Design the 2,500 mm long plate that a concrete screed drags over fresh concrete to compact and smooth it. Take z from the sole, y from mid-length, and x in the direction of travel. Three bridges straddle the plate, with inner faces at x 0 and 182.5 and undersides at z 120. Only the outer two are held to the frame, by rubber mounts at y ±641. M8 bolts enter through both their legs at z 100, at y 0, ±112, ±599 and ±683. At each end a thin trailing flap is bolted on at x 0, z 100, y ±1,180 and ±1,235. A 3 mm cap is welded over each end to keep slurry out. The strike-off ahead comes as near as x 260. A vibrator on the middle bridge gives 500 N at 50 Hz, and one end may land on a form with 540 N. Wet cement is alkaline and abrasive. 300 a year.

The sole must be straight over 2.5 m, stiff and light. A hollow extrusion gives that without long welds, and 750 m a year justifies a die. I use 6063-T6 and coat it, since cement attacks bare aluminium. Concrete will wear the coat off the sole, so the plate must be rinsed after each pour and recoated where metal shows.

Sole and deck are 3.2 mm thick and 70 mm apart overall, with a rib between two cells. They alone give about 2 x 220 x 3.2 x 33² = 1.5 million mm⁴. The outer bridges sit on rubber and let the plate tilt, so it bends between them too. With 540 N at the end, 609 mm beyond the middle of one bridge, and 1,282 mm between the two, the end bends out of line by at most about 540 x 609² x (609 + 1,282) / (3 x 69,000 x 1.5 million) = 1.2 mm. The rubber gives as well, and by more, but that moves the plate without bending it.

Two 4 mm uprights, 182 mm across their outer faces and 114 high, fit inside the bridges. Bolting through them keeps every hole out of the closed cells. Their 10.5 mm holes take self-clinching nuts, because a spanner can't reach inside.

The leading side slopes up at 41 degrees to ride over the surplus. Behind, a thin lip runs 18 mm past the upright.

The model, in OpenSCAD:

```openscad
// Vibrating plate.

$fn = 96;

TOWER_Y = 641;
PLATE_L = 2500;
PLATE_FRONT = -1622;
PLATE_BACK = -1440;
PLATE_NOSE = -1375;
PLATE_LIP = -1640;
PLATE_HEEL = -1415;
PLATE_DECK = 70;
PLATE_TOP = 114;
PLATE_WALL = 3.2;
UPSTAND_T = 4;
PLATE_BOLT_Z = 100;
CAPTIVE_HOLE = 10.5;
TOWER_BOLT_YS = [-42, 42];
MIDDLE_BOLT_YS = [-112, 0, 112];
FLAP_Y = 1235;
FLAP_BOLT_YS = [-55, 0];
SIDES = [-1, 1];
eps = 0.1;

function xy(p) = [p[0], p[1]];
function unit(v) = v / norm(v);

// Points of the arc of radius r that rounds corner b between a and c.
function corner(a, b, c, r) =
    let (
        u = unit(a - b),
        v = unit(c - b),
        half = acos(u * v) / 2,
        centre = b + unit(u + v) * r / sin(half),
        start = b + u * r / tan(half) - centre,
        from = atan2(start[1], start[0]),
        turn = (cross(b - a, c - b) > 0 ? 1 : -1) * (180 - 2 * half),
        n = max(2, ceil($fn * abs(turn) / 360))
    )
    [for (i = [0 : n]) centre + r * [cos(from + turn * i / n), sin(from + turn * i / n)]];

// A polygon; the third number rounds that corner.
module outline(points) {
    n = len(points);
    polygon([
        for (i = [0 : n - 1])
            each corner(xy(points[(i + n - 1) % n]), xy(points[i]), xy(points[(i + 1) % n]), points[i][2])
    ]);
}

// A bolt hole along x, from x = 0 to x = length.
module bolt_hole(d, y, length) {
    translate([-eps, y, PLATE_BOLT_Z])
        rotate([0, 90, 0])
            cylinder(d = d, h = length + 2 * eps);
}

SADDLE_BOLT_YS = concat([for (s = SIDES, y = TOWER_BOLT_YS) s * TOWER_Y + y], MIDDLE_BOLT_YS);
PLATE_BEVEL = 35;  // 41 degrees on the leading side

w = PLATE_WALL;
rib = -1505;
inner = PLATE_FRONT + UPSTAND_T;

module profile() {
    difference() {
        outline([
            [PLATE_LIP, 0, 1],
            [PLATE_HEEL, 0, 8],
            [PLATE_NOSE, PLATE_BEVEL, 6],
            [PLATE_NOSE, PLATE_DECK, 5],
            [PLATE_BACK, PLATE_DECK, 2],
            [PLATE_BACK, PLATE_TOP, 2],
            [PLATE_BACK - UPSTAND_T, PLATE_TOP, 1],
            [PLATE_BACK - UPSTAND_T, PLATE_DECK, 2],
            [inner, PLATE_DECK, 2],
            [inner, PLATE_TOP, 1],
            [PLATE_FRONT, PLATE_TOP, 2],
            [PLATE_FRONT, 5, 3],
            [PLATE_LIP, 4, 1]
        ]);
        // two cells
        outline([
            [inner, w, 2],
            [rib, w, 2],
            [rib, PLATE_DECK - w, 2],
            [inner, PLATE_DECK - w, 2]
        ]);
        outline([
            [rib + w, w, 2],
            [PLATE_HEEL - 1.4, w, 4],
            [PLATE_NOSE - w, PLATE_BEVEL + 1.6, 2],
            [PLATE_NOSE - w, PLATE_DECK - w, 2],
            [rib + w, PLATE_DECK - w, 2]
        ]);
    }
}

difference() {
    translate([-PLATE_FRONT, 0, 0])
        rotate([90, 0, 0])
            linear_extrude(height = PLATE_L, center = true)
                profile();
    for (y = SADDLE_BOLT_YS)
        bolt_hole(CAPTIVE_HOLE, y, PLATE_BACK - PLATE_FRONT);
    for (s = SIDES, y = FLAP_BOLT_YS)
        bolt_hole(9, s * (FLAP_Y + y), UPSTAND_T);
}
```
